Make me the filter medium for a pool robot. It must hold back particles down to 5 µm and be rinsed under a tap many times.

It will be potted by its edges into a plastic tray. The pocket is 190.2 × 106.2 mm and 8.5 mm deep, with an opening of 184 × 100 mm in its floor. Four such trays share a flow of 12 m³/h or more. The pump is a low-pressure one, so keep the speed through the medium under 20 mm/s. That means at least 0.042 m² of working surface in each tray, more than twice what a flat sheet gives.

Water enters from the open side. Leaves stay outside the tray, but silt must rinse out. Chlorinated water, up to 35 °C. The line needs 80,000 a year.

A flat sheet behind the opening gives 0.018 m², so the medium has to be pleated. It is a 5 µm polyester nonwoven, 0.5 mm thick. Folded over a hot comb, polyester keeps its pleats when wet.

The pleats are 8.3 mm high, which uses the pocket's depth and stays just below its edge. With 31 of them at 6 mm pitch, there are 62 flanks of about 8.8 mm. The outermost two stand partly over the opening's edge, so I count 60. Over the 100 mm opening that makes 60 × 8.8 × 100 = 0.053 m², and 12 m³/h passes at about 16 mm/s.

A closer pitch would add surface, but the channels between the flanks are only about 2.5 mm wide on average, and silt has to rinse out of them. The folds have an inside radius of 0.5 mm. Flat tails of about 2 mm at both ends, and the pleats' cut edges, go into the potting. Overall it is 190 × 106.1 mm.

The part in CadQuery (millimetres):

```python
"""Filter panel. Pleated medium; the pleats run along y."""

import math
import cadquery as cq

FRAME_L = 194
FRAME_H = 110
FRAME_WALL = 1.8
PLEATS, PLEAT_STEP, PLEAT_H, MEDIA_T, MEDIA_R = 31, 6, 8.3, 0.5, 0.5  # four panels filter through 0.21 m2


def polar(radius, angle):
    return radius * math.cos(math.radians(angle)), radius * math.sin(math.radians(angle))


MEDIA_L, MEDIA_H = FRAME_L - 2 * FRAME_WALL - 0.4, FRAME_H - 2 * FRAME_WALL - 0.3
FOLD_R = MEDIA_R + MEDIA_T
FOLD_SPAN = math.hypot(PLEAT_STEP / 2, PLEAT_H - 2 * FOLD_R)  # from the axis of one fold to the next
FLANK_ANGLE = math.degrees(math.acos(PLEAT_STEP / 2 / FOLD_SPAN) + math.asin((FOLD_R + MEDIA_R) / FOLD_SPAN))


def pleat_line(valley_r, crest_r):
    """The folds of one face of the medium, each as the start, middle and end of its arc."""
    folds = []
    for k in range(2 * PLEATS + 1):
        way, r = (1, crest_r) if k % 2 else (-1, valley_r)
        x, z = (k - PLEATS) * PLEAT_STEP / 2, PLEAT_H - FOLD_R if k % 2 else FOLD_R
        first, last = -FLANK_ANGLE * (k > 0), FLANK_ANGLE * (k < 2 * PLEATS)
        fold = []
        for angle in (first, (first + last) / 2, last):
            dx, dz = polar(r, way * (90 - angle))
            fold.append((x + dx, z + dz))
        folds.append(fold)
    return folds


lower, upper = pleat_line(FOLD_R, MEDIA_R), pleat_line(MEDIA_R, FOLD_R)

panel = cq.Workplane("XZ", origin=(0, MEDIA_H / 2, 0)).moveTo(-MEDIA_L / 2, 0)
for start, middle, end in lower:
    panel = panel.lineTo(*start).threePointArc(middle, end)
panel = panel.lineTo(MEDIA_L / 2, 0).lineTo(MEDIA_L / 2, MEDIA_T)
for start, middle, end in reversed(upper):
    panel = panel.lineTo(*end).threePointArc(middle, start)
panel = panel.lineTo(-MEDIA_L / 2, MEDIA_T).close().extrude(MEDIA_H)

result = panel
```
